Design the member that carries a small bike saddle on its clamp. Sizes are in mm from the saddle's datum, x forwards and z up.

- The clamp has two grooves for 8 mm rod, 44 apart at z = 21. They are 22 long and centred at x = −20. The saddle should slide about 10 each way.
- The shell has two upright sockets, 7.9 in diameter, at x = −66 and 22 to each side. Their mouths are at z = 49.5 and their floors at 63.5.
- At the nose, a 4.8 screw goes up into the shell at x = 34 on the centre line, with a 25 washer under its head. The shell's seat there is at z = 25.
- Load: 600 N anywhere between the nose screw and the sockets, at any slide position.
- Wet and muddy use.

The worst case is all 600 N at the nose with the clamp at the back of its slide. The free length is then 54 mm, and each side of the rail carries 300 N: 300 × 54 / 50.3 = 322 MPa. That rules out 6061 aluminium, which yields at about 276. S355 steel holds, with a tenth in hand.

One length of 8 mm rod is bent to the whole shape, so there are no welds. The two sides run straight for 42 mm, which is the clamp's 22 plus the slide. Behind that they turn up on a 24 mm radius and press into the sockets. In front they close in at 20° and join in a loop of 10 mm radius round the screw. The loop leaves a 12 mm opening, and the washer spans it and pulls the rod up against the shell. Paint keeps the rust off.

The part in FreeCAD (millimetres):

```python
"""Saddle rail."""

import FreeCAD as App
import Part
from FreeCAD import Vector
from math import radians, sin, tan

RAIL_D, RAIL_Y, RAIL_Z, RAIL_BACK, RAIL_END, RAIL_NOSE, NOSE_R, NOSE_ANGLE = 8, 22, 21, -66, 63.5, 34, 10, 20
NOSE_Y = NOSE_R * tan(radians(45 - NOSE_ANGLE / 2))
RAIL_HALF = [(RAIL_BACK, RAIL_Y, RAIL_END), (RAIL_BACK, RAIL_Y, RAIL_Z),
             (RAIL_NOSE + NOSE_R - (RAIL_Y - NOSE_Y) / tan(radians(NOSE_ANGLE)), RAIL_Y, RAIL_Z), (RAIL_NOSE + NOSE_R, NOSE_Y, RAIL_Z)]
RAIL_PATH, RAIL_RADII = [*RAIL_HALF, *[(x, -y, z) for x, y, z in RAIL_HALF[::-1]]], [24, 14, NOSE_R, NOSE_R, 14, 24]
path = [Vector(*p) for p in RAIL_PATH]
radii = RAIL_RADII
d = RAIL_D

# straight runs joined by tangent arcs; the two nose arcs meet at y = 0
edges = []
start = path[0]
for before, corner, after, r in zip(path, path[1:], path[2:], radii):
    u = (before - corner).normalize()
    v = (after - corner).normalize()
    half = u.getAngle(v) / 2
    arc_start = corner + u * (r / tan(half))
    arc_mid = corner + (u + v).normalize() * (r / sin(half) - r)
    arc_end = corner + v * (r / tan(half))
    if (arc_start - start).Length > 1e-5:
        edges.append(Part.LineSegment(start, arc_start).toShape())
    edges.append(Part.Arc(arc_start, arc_mid, arc_end).toShape())
    start = arc_end
edges.append(Part.LineSegment(start, path[-1]).toShape())
line = Part.Wire(edges)

profile = Part.Wire(Part.Circle(path[0], Vector(0, 0, -1), d / 2).toShape())
result = line.makePipeShell([profile], True, False, 1)
Part.show(result)
```
